The left pivot of a crawler's tip-up tether connector is also the tether wires' way out. Measure outwards from the connector's side face. The stainless connector has a 13 mm bore, 7 deep, which continues as a 9 mm wire way. The aluminium yoke has a 16 mm bore from 0.5 to 8.7, with a chamfered outer mouth, and beyond it an 18 mm chamber through which the part is fitted. The wires run in a nylon sleeve of 9 mm outside diameter. The part must stay fixed in the connector and turn through 90° in the yoke, keep sewage at 3 m depth out of the chamber, and carry 500 N, half of the tether's greatest pull. Required: 150 a year.

Stainless steel turned from bar suits a small round part that lives in sewage and carries load round a hole.

The bore is 9 mm for the sleeve. A stem of 13.04 mm, 6.5 long, is pressed into the connector with 0.04 mm of interference, up to a shoulder. The outer part is 15.96 mm, which turns freely in the yoke's bore, and 8.5 long, so it ends just short of the chamber.

Load and seal are kept apart. The first 5 mm beyond the shoulder are a plain land that takes the pull; 4.5 mm of it lie in the yoke, so 500 / (16 × 4.5) = 7 MPa. Only then comes the groove for a 1.5 mm O-ring, centred 6 mm out, where the wall is still 2.3 mm. The bending moment at the stem is small: 500 N × 2.75 mm gives about 8 MPa.

The part in build123d (millimetres):

```python
"""Hollow hinge pin."""

from functools import cache
from build123d import *

GROOVE = {2: (2.5, 1.55), 1.5: (2, 1.15)}  # O-ring cord: width and depth of its groove
PRESS = 0.04
SLIP = 0.04
WIRE_WAY_D = 9
PIN_STEM_D, PIN_STEM_L, PIN_D, PIN_L, PIN_SEAL = 13, 6.5, 16, 8.5, 6


def spun(points):
    """A solid of revolution about z through corners (diameter, z) or (diameter, z, chamfer)."""
    corners, path = [Vector(p[0] / 2, 0, p[1]) for p in points], []
    for k, (p, here) in enumerate(zip(points, corners)):
        path += [here + (corners[j % len(corners)] - here).normalized() * p[2] for j in (k - 1, k + 1)] if len(p) == 3 else [here]
    return Solid.revolve(Face(Wire.make_polygon(path)), 360, Axis.Z)


def turned(*points, plane=Plane.XY, mode=Mode.ADD):
    add(plane * spun(points), mode=mode)


def ring_groove(d, z, cord=1.5):
    """Corners of an O-ring's groove in a shaft, with z rising."""
    wide, deep = GROOVE[cord]
    return [(d, z - wide / 2), (d - 2 * deep, z - wide / 2), (d - 2 * deep, z + wide / 2), (d, z + wide / 2)]


@cache
def make_hollow_hinge_pin():
    """The tether's pull bears on the land between the shoulder and the O-ring."""
    d, stem = PIN_D - SLIP, PIN_STEM_D + PRESS
    with BuildPart() as pin:
        turned((WIRE_WAY_D, -PIN_STEM_L), (stem, -PIN_STEM_L, 0.5), (stem, 0), (d, 0), *ring_groove(d, PIN_SEAL), (d, PIN_L, 0.4), (WIRE_WAY_D, PIN_L, 0.5))
    return pin.part


result = make_hollow_hinge_pin()
```
